A drone's camera gimbal hangs on soft mounts that keep rotor vibration out of the picture. Design one mount; four share the load. Datum: mount axis, z = 0 midway between the plates.

- It joins two plates, each 2 mm thick with a 9 mm hole. Their facing sides lie at z = ±6.5 mm. The upper plate is fixed, and the lower one hangs from it.
- It is fitted by hand, without screws or glue.
- A 3 mm safety pin runs through the axis from below. Its foot, 6 mm in diameter and 3.5 mm long, must fill the mount's lower end.
- The pin's head and washer are 12 mm across and stand 22 mm apart, with 2 mm of that as free travel.
- About 0.7 N hangs on each mount; vibration comes at 100 to 140 Hz.
- Outdoors, summer and winter.
- 4,000 a year.

Silicone stays soft in the cold as well as in the heat, so the mount behaves alike all year. It is pressed in a split mould round a core pin, and the finished rubber stretches enough to be stripped off that pin.

Between the plates it is a hollow ball, 15 mm outside and 9 mm inside. The 3 mm wall bends rather than being squeezed solid, which keeps it soft in every direction. How much vibration it stops is still to be tested.

At each end a 9 mm neck fills the plate's hole between a shoulder and a lip, both 12.5 mm across. The lip is bevelled so that it can be drawn through by hand.

The bore is 6 mm at the ends. Empty, it lets the lip fold inward during fitting. Afterwards the pin's foot plugs the lower end, so that this lip can't fold back out. The whole mount is 20 mm long, which leaves the pin its 2 mm of travel.

CAD program (CadQuery, mm):

```python
"""Damper."""

import cadquery as cq

PLATE_T = 2
DAMPER_GAP = 13
DAMPER_NECK = 9
DAMPER_LIP = (12.5, 1.5)
DAMPER_BALL = 15
DAMPER_BORE = (6, 9)


def damper_bore():
    """Half section of the room in a damper, z = 0 at its middle."""
    end, waist, r = DAMPER_GAP / 2 + PLATE_T + DAMPER_LIP[1], DAMPER_GAP / 2 - 2, DAMPER_BORE[0] / 2
    return (
        cq.Workplane("XZ")
        .polyline([(r, waist), (r, end), (0, end), (0, -end), (r, -end), (r, -waist)])
        .threePointArc((DAMPER_BORE[1] / 2, 0), (r, waist))
        .close()
    )


gap, neck, lip = DAMPER_GAP / 2, DAMPER_NECK / 2, DAMPER_LIP[0] / 2
end = [(lip - 0.8, gap - 1.5), (lip, gap - 1), (lip, gap), (neck, gap), (neck, gap + PLATE_T), (lip, gap + PLATE_T), (lip, gap + PLATE_T + 0.6),
       (neck, gap + PLATE_T + DAMPER_LIP[1]), (0, gap + PLATE_T + DAMPER_LIP[1])]
damper = (
    cq.Workplane("XZ")
    .polyline(end + [(r, -z) for r, z in end[::-1]])
    .threePointArc((DAMPER_BALL / 2, 0), end[0])
    .close()
    .revolve(360, (0, 0), (0, 1))
    .cut(damper_bore().revolve(360, (0, 0), (0, 1)))
)

result = damper
```
